This hollow shaft carries the motor's rotor in a robot's shoulder drive and turns the gear's wave generator. Positions run from the front face of the front bearing, positive toward the rear.

- Cable tube, 21 mm outside, right through; it must not touch.
- Lip seal for 25 mm, −46 to −42, with grease on its rear side.
- Wave generator, −17 to 0, and brake hub, 49 to 71.5: bores of 29 mm with flats 27 across.
- Bearings 30 × 42 × 7, at 0 and 42.
- Rotor, bore 62, from 7 to 34.
- Encoder ring, bore 26.5, from 71.5 to 75.5.
- Free room from −59 to 78.6, where the cable tube's bearing begins.

Torque is 4 N m, 12 at peak, at 2,000 rpm. Hubs and encoder ring must sit without backlash and come off with hand tools. 2,000 a year.

Steel C45, turned, with milled flats and ground seats. The 22 mm bore clears the cable tube by 0.5 mm all round.

Diameters step up from both ends so that everything slides on: a 25 mm nose for the seal, M26 × 0.5 thread, 28.96 mm neck and 30.02 mm journal. At the rear, the encoder's seat is 26.48 mm, just over the thread that its ring must pass.

A lock ring on each thread clamps the hubs against the bearings. The journals therefore stop 0.3 mm inside the bearings' outer faces, and each thread runs out in a relief under the clamped piece. The round neck centres the hubs. The flats, 26.8 mm across, have 0.2 mm of play, which the clamping takes out.

The rotor is bonded on a 61.97 mm seat against a 2 mm collar. At 12 N m the flatted section sees about 6 MPa in shear, so seats and bore set the sizes, not strength.

CAD program (build123d, mm):

```python
"""Large rotor shaft. Its z runs toward the rear; the brief's zero, the front bearing's front face, lies at z = 68."""

import math
from dataclasses import dataclass
from build123d import *

HEAD = {2: 3.8, 2.5: 4.5, 3: 5.5, 4: 7, 5: 8.5, 6: 10, 8: 13}
LEAD = 0.5  # lead-in chamfers and broken edges
PLAY, WIDE_PLAY = 0.04, 0.1  # comes off each pilot's diameter; the wide one on couplings over 80 mm
FLAT_PLAY = 0.2  # across a shaft's flats; its round neck centres the hub, and the lock ring clamps it
TIGHT = 0.02  # the journals are this much over their bearings' bore (m5)
SLIDE = 0.02  # the encoder's seat is this much under its ring's bore
NIP = 0.03  # a clamped bearing stands this far out of its pocket
RING_SCREWS = 12
BEARING_WIDTH = 7
TUBE_BEARING_WIDTH = 4
LOCK_T = 2
RELIEF, RELIEF_DEPTH, RELIEF_BACK = 1.1, 0.35, 0.2  # the lock rings' threads run out under the clamped piece
SHAFT_SEAL_WIDTH = 4
SEAL_CORD = 2
SEAL_SQUEEZE = 0.25
BOSS_WALL, ROTOR_OVERHANG, WINDING_GAP = 2, 1, 1.5  # the front bearing's boss reaches in under the end windings, which leaves room for a long cup
CASE_FLOOR = 8.5
CASE_SCREW_ANGLE = 20
EDGE = 0.3  # small lead-ins
POST_ANGLE = 45
SHORT_POST = 8
PLATE_T, PLATE_MARGIN, PLATE_DOWEL, PLATE_DOWEL_DEPTH, PLATE_DOWEL_ANGLE = 3, 3.1, 4, 7, 70
ENCODER_WIDTH, RING_GAP, RING_HUB, HEAD_GAP = 4, 1, 0.4, 0.3
HEAD_DEPTH = 7
HEAD_SCREWS = 13
HEAD_DOWELS = 5.4
TIE_SPAN = 6.8
TIE_TO_PLUG = 2.5
POWER_SIDE = 15
BUS_SIDE = -15
ENCODER_SIDE = 105
TUBE_POWER_SIDE = 75
TUBE_BUS_SIDE = 255
CAP_LIP = 1.5
CAP_RIM = 2.2
CAP_SCREW_ANGLE = 45


def circle(diameter, count, first=0):
    """Places on a bolt circle."""
    return [(diameter / 2 * math.cos(a), diameter / 2 * math.sin(a)) for a in (math.radians(first + 360 * k / count) for k in range(count))]


def turned(places, angle):
    """Places, turned about the origin."""
    c, s = circle(2, 1, angle)[0]
    return [(x * c - y * s, x * s + y * c) for x, y in places]


@dataclass(frozen=True)
class Plug:
    """A wire-to-board plug latched in its socket, with the sizes of stock pairs of its rating. Its x runs from where the wires enter."""

    length: float
    width: float
    height: float
    nose: float  # how far the plug stands out of the socket
    poles: int
    pitch: float
    amps: float
    wire: float  # over the insulation
    grams: float

    poles_y = property(lambda p: [((p.poles - 1) / 2 - k) * p.pitch for k in range(p.poles)])
    pins = property(lambda p: [(p.length - 3, y) for y in p.poles_y])
    bend = property(lambda p: 3.2 * p.wire)


PLUGS = {"Harness plug": Plug(24, 13.5, 8.6, 10, 2, 5.7, 26, 2.6, 6), "Thin harness plug": Plug(17.6, 9.7, 5.6, 7.7, 2, 3, 10, 2, 1.6),
         "Motor plug": Plug(23, 18, 8.6, 10, 3, 5.7, 26, 2.3, 8), "Thin motor plug": Plug(17.3, 12.7, 5.6, 7.4, 3, 3, 10, 1.7, 2.2),
         "Bus plug": Plug(7.5, 7.4, 3.7, 2, 4, 1.5, 3, 1.6, 0.4), "Encoder plug": Plug(7, 12, 6.5, 2, 8, 2.4, 2, 1.6, 1), "Brake plug": Plug(7, 7, 6.5, 2, 2, 2.5, 3, 1.3, 0.6)}


@dataclass(frozen=True)
class Coupling:
    """The face by which one link is screwed to the next: a pilot bore, a ring of threads and a dowel."""

    pilot: float
    spigot: float
    pcd: float
    m: float
    count: int
    thick: float

    spigot_d = property(lambda c: c.pilot - (WIDE_PLAY if c.pilot > 80 else PLAY))

    def screws(self, phase=0):
        return circle(self.pcd, self.count, phase)

    def dowel(self, phase=0):
        return circle(self.pcd, 1, phase + 180 / self.count)


@dataclass(frozen=True)
class Size:
    """One size of joint. Its z runs from the next link's face to the cap, its x toward the side branch."""

    name: str
    d: float  # housing and cap
    wall: float
    cap: float  # height with its red ring
    cap_ring: float  # width of the red ring as seen
    ring_sheet: float  # and before it is squeezed
    cap_m: float
    link: Coupling
    mouth: float  # bore in which the output flange turns
    flange: float  # output flange's thickness
    output: float  # gear: output ring's diameter
    output_pcd: float
    output_m: float
    output_count: int
    gear_m: float  # screws through the gear's flange
    seat: float  # gear: where its flange lies on the web
    gear_flange: float
    body: float  # gear and motor case: diameter
    gear_end: float
    spline: float  # pitch circle of the teeth
    cup: float  # flexspline's length: half the pitch circle, as in the long-cup series whose ratings the gears have
    cam: float  # wave generator's width
    stator: float  # motor: outer diameter, stack, end windings, bare rim, air gap diameter, rotor bore
    stack: float
    winding: float
    rim: float
    air_gap: float
    rotor_bore: float
    shrink: float  # the case is this much under the stator, and still grips it 70 K warmer
    slots: int
    poles: int
    journal: float  # shaft bearings: bore and outside
    bearing: float
    tube: float  # cable tube's bearing: bore and outside
    tube_bearing: float
    post_pcd: float
    case_pcd: float
    brake: float
    brake_height: float
    encoder: float
    plate_dowel: float  # length
    board: float
    branch_plug: str  # power, toward the side branch and toward the cable tube
    tube_plug: str
    motor_plug: str
    motor_mouth: float  # radius at which the motor's leads enter it

    m = property(lambda j: j.link.m)
    recess = property(lambda j: 1.5 if j.m < 4 else 2)
    face = property(lambda j: j.flange - j.recess)  # the gear's output face
    web = property(lambda j: 2 * j.m + 1)
    access = property(lambda j: HEAD[j.m] + (0.7 if j.m < 4 else 1))  # lets a link screw pass
    land = property(lambda j: j.mouth - 1)  # output flange's rim, on which the joint seal runs; the gear's flange is as wide
    groove = property(lambda j: j.land + 2 * (SEAL_CORD - SEAL_SQUEEZE))
    gear_split = property(lambda j: j.seat - j.gear_flange)
    ring_split = property(lambda j: j.seat - j.gear_flange / 2)  # the output bearing's flange lies on the gear's
    cup_start = property(lambda j: math.floor(j.output_thread + 1))  # sunk into the output ring
    cam_end = property(lambda j: j.cup_start + j.cup)
    cam_start = property(lambda j: j.cam_end - j.cam)
    front_bearing = property(lambda j: j.cam_end + 3)
    stack_start = property(lambda j: j.gear_end + 3 + j.winding)
    stack_end = property(lambda j: j.stack_start + j.stack)
    rotor_end = property(lambda j: j.stack_end + ROTOR_OVERHANG)
    floor = property(lambda j: j.stack_end + j.winding + WINDING_GAP)
    case_end = property(lambda j: j.floor + CASE_FLOOR)
    rear_bearing = property(lambda j: j.case_end - BEARING_WIDTH + NIP)
    long_post = property(lambda j: j.brake_height + ENCODER_WIDTH + LOCK_T + 2 * RING_GAP)
    plate = property(lambda j: j.case_end + j.long_post)
    plate_d = property(lambda j: j.post_pcd + 2 * PLATE_MARGIN)
    dowel_foot = property(lambda j: j.case_end - PLATE_DOWEL_DEPTH)
    motor_ring = property(lambda j: j.case_end + j.brake_height + RING_GAP / 2)
    output_ring = property(lambda j: j.plate + PLATE_T + RING_GAP)
    output_thread = property(lambda j: j.face + 2 * j.output_m - 2)
    tube_body = property(lambda j: j.tube + 1)
    tube_bore = property(lambda j: j.tube - 2)
    tube_start = property(lambda j: 2 - j.link.spigot)
    tube_shoulder = property(lambda j: j.output_ring - RING_HUB - TUBE_BEARING_WIDTH)
    tube_end = property(lambda j: j.output_ring + ENCODER_WIDTH + LOCK_T + LEAD)
    board_z = property(lambda j: j.plate + PLATE_T + SHORT_POST)
    neck = property(lambda j: j.journal - 1)  # shaft ends that carry the flats
    nose = property(lambda j: j.tube_body + (3 if j.m < 4 else 4))  # on which the shaft seal's lip runs
    lock = property(lambda j: j.nose + 1)  # thread of the shaft's lock rings
    ring_seat = property(lambda j: j.nose + 1.5)
    flats = property(lambda j: j.nose + 2)
    hub = property(lambda j: j.journal + 3.8)  # of the wave generator and the brake, which bear on the bearings' inner rings
    shaft_seal = property(lambda j: j.nose + 8)
    seal_boss = property(lambda j: j.shaft_seal + 2 * BOSS_WALL)
    shaft_bore = property(lambda j: j.tube_body + 1)
    shaft_start = property(lambda j: j.gear_split - SHAFT_SEAL_WIDTH - 1.5)
    shaft_end = property(lambda j: j.motor_ring + ENCODER_WIDTH + LOCK_T + LEAD)
    head_radius = property(lambda j: j.encoder / 2 + HEAD_GAP + HEAD_DEPTH / 2)
    bend = property(lambda j: PLUGS[j.branch_plug].bend)
    riser = property(lambda j: j.board / 2 + 3.5)  # radius at which the leads pass the board
    outer_tie = property(lambda j: j.riser - j.bend - 0.5)  # radii at which they are tied to the board
    inner_tie = property(lambda j: j.tube / 2 + 3.5)
    inner_mouth = property(lambda j: j.inner_tie + TIE_TO_PLUG)
    pad_start = property(lambda j: j.motor_mouth - PLUGS[j.motor_plug].pins[0][0] + 3)  # the bridge lies under the board, outside the motor plug's pins
    cap_pilot = property(lambda j: j.d - 2 * CAP_RIM)
    link_screws = property(lambda j: j.link.screws())
    gear_screws = property(lambda j: circle(j.link.pcd, RING_SCREWS, 180 / RING_SCREWS))
    output_screws = property(lambda j: circle(j.output_pcd, j.output_count))
    case_screws = property(lambda j: circle(j.case_pcd, 4, CASE_SCREW_ANGLE))
    posts = property(lambda j: circle(j.post_pcd, 4, POST_ANGLE))
    plate_dowels = property(lambda j: circle(j.brake + PLATE_DOWEL + 2, 2, PLATE_DOWEL_ANGLE))
    release_screws = property(lambda j: circle((j.encoder + j.brake) / 2, 2, POST_ANGLE))
    head_screws = property(lambda j: turned([(j.head_radius, side * HEAD_SCREWS / 2) for side in (-1, 1)], ENCODER_SIDE))
    head_dowels = property(lambda j: turned([(j.head_radius, side * HEAD_DOWELS / 2) for side in (-1, 1)], ENCODER_SIDE))
    tie_holes = property(lambda j: [turned([(radius, y * TIE_SPAN / 2) for y in (-1, 1)], side) for _, side, radius in ties(j)])
    cap_screws = property(lambda j: circle(j.d - 2 * j.cap_m - 5.4, 4, CAP_SCREW_ANGLE))
    cap_thread = property(lambda j: 3 * j.cap_m - 1)
    cap_grip = property(lambda j: CAP_LIP + j.cap_ring + 1.5)


LARGE = Size("Large", d=146, wall=4.5, cap=17, cap_ring=2.5, ring_sheet=3, cap_m=3, link=Coupling(112, 4, 126, 5, RING_SCREWS, 12), mouth=138, flange=11,
             output=97, output_pcd=72, output_m=8, output_count=12, gear_m=6, seat=34, gear_flange=8, body=114, gear_end=67, spline=81, cup=41, cam=14,
             stator=100, stack=25, winding=6, rim=2.5, air_gap=75, rotor_bore=62, shrink=0.1, slots=24, poles=28,
             journal=30, bearing=42, tube=20, tube_bearing=27, post_pcd=107, case_pcd=107, brake=90, brake_height=22, encoder=49, plate_dowel=40,
             board=116, branch_plug="Harness plug", tube_plug="Harness plug", motor_plug="Motor plug", motor_mouth=46)


def chamfered(corners):
    """Corners (r, z) of a half section; (r, z, c) is broken by c."""
    points = []
    for k, corner in enumerate(corners):
        if len(corner) == 2:
            points.append(corner)
            continue
        for other in (corners[k - 1], corners[(k + 1) % len(corners)]):
            part = corner[2] / math.dist(corner[:2], other[:2])
            points.append(tuple(a + (b - a) * part for a, b in zip(corner[:2], other)))
    return points


def half_section(corners):
    """The sketch of a half section, to revolve about Z."""
    with BuildSketch(Plane.XZ) as sketch:
        with BuildLine():
            Polyline(*chamfered(corners), close=True)
        make_face()
    return sketch.sketch


def shaft_reliefs(j):
    """Root diameter, and where the relief behind each lock ring's thread begins and ends."""
    front, rear = j.cam_start + RELIEF_BACK, j.motor_ring + ENCODER_WIDTH - RELIEF_BACK
    return [(j.lock - 2 * RELIEF_DEPTH, z, z + RELIEF) for z in (front, rear - RELIEF)]


def shaft_journals(j):
    """They end just inside their bearings, so that the hubs clamp the inner rings."""
    return (j.front_bearing + EDGE, j.front_bearing + BEARING_WIDTH), (j.rear_bearing, j.case_end - EDGE)


def shaft_section(j):
    """From the gear's end: the seal's land, thread, neck, journal, the rotor's seat and its shoulder, journal, neck, the encoder's seat, thread."""
    journal, shoulder, seat, neck, ring = (j.journal + TIGHT) / 2, j.journal / 2 + 1.7, (j.rotor_bore - 0.03) / 2, (j.neck - PLAY) / 2, (j.ring_seat - SLIDE) / 2
    (root, front0, front1), (_, rear0, rear1) = shaft_reliefs(j)
    (first, collar), (second, last) = shaft_journals(j)
    nose, lock, thread, ring_start = j.nose / 2, j.lock / 2, j.cam_start - LOCK_T, j.motor_ring - EDGE
    return [(j.shaft_bore / 2, j.shaft_start), (nose, j.shaft_start, LEAD), (nose, thread - LEAD), (lock, thread), (lock, front0), (root / 2, front0), (root / 2, front1),
            (neck, front1, LEAD), (neck, first), (journal, first, EDGE), (journal, collar), (shoulder, collar), (shoulder, collar + 1),
            (seat, collar + 1, LEAD), (seat, j.rotor_end), (seat + 1.5, j.rotor_end), (seat + 1.5, j.rotor_end + 2), (shoulder, j.rotor_end + 2), (shoulder, second),
            (journal, second), (journal, last, EDGE), (neck, last), (neck, ring_start), (ring, ring_start), (ring, rear0), (root / 2, rear0), (root / 2, rear1), (lock, rear1),
            (lock, j.shaft_end, EDGE), (j.shaft_bore / 2, j.shaft_end)]


def cut_flats(across, z0, z1):
    with Locations((0, 0, z0)), PolarLocations(across / 2, 2, 90):
        Box(3, across, z1 - z0, align=(Align.MIN, Align.CENTER, Align.MIN), mode=Mode.SUBTRACT)


def ties(j):
    """Each pair of the harness is tied to the board just before its plug: the plug's kind, the side and the radius."""
    return [(j.branch_plug, POWER_SIDE, j.outer_tie), (j.tube_plug, TUBE_POWER_SIDE, j.inner_tie), ("Bus plug", BUS_SIDE, j.outer_tie), ("Bus plug", TUBE_BUS_SIDE, j.inner_tie)]


j = LARGE

(first, _), (_, last) = shaft_journals(j)
with BuildPart() as shaft:
    revolve(half_section(shaft_section(j)), Axis.Z)
    cut_flats(j.flats - FLAT_PLAY, j.cam_start, first)  # for the wave generator
    cut_flats(j.flats - FLAT_PLAY, last, j.motor_ring)  # for the brake's hub

result = shaft.part
```
